- Braces the foot of a scanner's upright post against its base plate. Six per machine, 180 a year.
- Datum: the corner where the post's face meets the base plate's top.
- Post: face 50 mm wide, with two upright slots 25 mm apart for M5 slot nuts, usable at any height.
- Base plate: a pair of M5 threads, 25 mm apart, 29.5 mm out from the post's face.
- Load: up to 27 N·m sideways at the post's foot, with one of these on each side of the post.
- Room: a cable runs past 36 mm out from the post, and a table turns by hand 57 mm above the base.
- Dry indoor use.

Every cut across this bracket is the same shape, so I saw it from an extruded 6063 section, 38 mm at a time, and drill four 5.5 mm holes in a jig. That also keeps its two faces square without machining.

If the gussets took the whole moment alone, their base screws, 109 mm apart across the post, would see 27 / 0.109 = 250 N per pair, which is little for M5. What matters is stiffness, so a slanting web about 3.5 mm thick closes the angle into a triangle. The sole is 7 mm thick and the wall 5 mm.

The web sets the other sizes. It lands 24 mm out, which leaves a screw head 1.2 mm of room at 29.5, and it meets the wall at 32 mm, so the wall's screws go at 40 mm. The part ends at 35 mm out and 48 mm up, inside the cable and under the table.

The model, in FreeCAD:

```python
"""Gusset."""

import FreeCAD as App
import Part
from FreeCAD import Vector

UP = Vector(0, 0, 1)
RIGHT = Vector(1, 0, 0)
BACK = Vector(0, 1, 0)
SIDES = (-1, 1)
CLEARANCE = {2.5: 2.9, 3: 3.4, 4: 4.5, 5: 5.5, 6: 6.6}
POST_PITCH = 25
GUSSET_W, GUSSET_FOOT, GUSSET_H, GUSSET_WALL, GUSSET_SOLE = 38, 35, 48, 5, 7
GUSSET_WEB, GUSSET_WINDOW = (24, 32), (19.5, 26.5)
GUSSET_BOLT_OUT, GUSSET_BOLT_UP = 29.5, 40


def drilled(part, way, points, d, depth):
    return part.cut([Part.makeCylinder(d / 2, depth, Vector(*point), -way) for point in points])


def both(width):
    return -width / 2, width / 2


def along_y(points, start, end, radius):
    """Prism from start to end along y, its long edges rounded."""
    corners = [Vector(x, start, z) for x, z in points]
    face = Part.Face(Part.makePolygon(corners + corners[:1]))
    prism = face.extrude(BACK * (end - start))
    long_edges = [e for e in prism.Edges if e.BoundBox.YLength > (end - start) / 2]
    return prism.makeFillet(radius, long_edges)


GUSSET_SOLE_HOLES = [(GUSSET_BOLT_OUT, s * POST_PITCH / 2, GUSSET_SOLE) for s in SIDES]
GUSSET_WALL_HOLES = [(GUSSET_WALL, s * POST_PITCH / 2, GUSSET_BOLT_UP) for s in SIDES]


def gusset_body():
    body = along_y([(0, 0), (GUSSET_FOOT, 0), (GUSSET_FOOT, GUSSET_SOLE), (GUSSET_WEB[0], GUSSET_SOLE),
                    (GUSSET_WALL, GUSSET_WEB[1]), (GUSSET_WALL, GUSSET_H), (0, GUSSET_H)], *both(GUSSET_W), 0.5)
    window = along_y([(GUSSET_WALL, GUSSET_SOLE), (GUSSET_WINDOW[0], GUSSET_SOLE), (GUSSET_WALL, GUSSET_WINDOW[1])],
                     *both(GUSSET_W), 1)
    return body.cut(window)


gusset = gusset_body()
gusset = drilled(gusset, UP, GUSSET_SOLE_HOLES, CLEARANCE[5], GUSSET_SOLE)
gusset = drilled(gusset, RIGHT, GUSSET_WALL_HOLES, CLEARANCE[5], GUSSET_WALL)

result = gusset
Part.show(result)
```
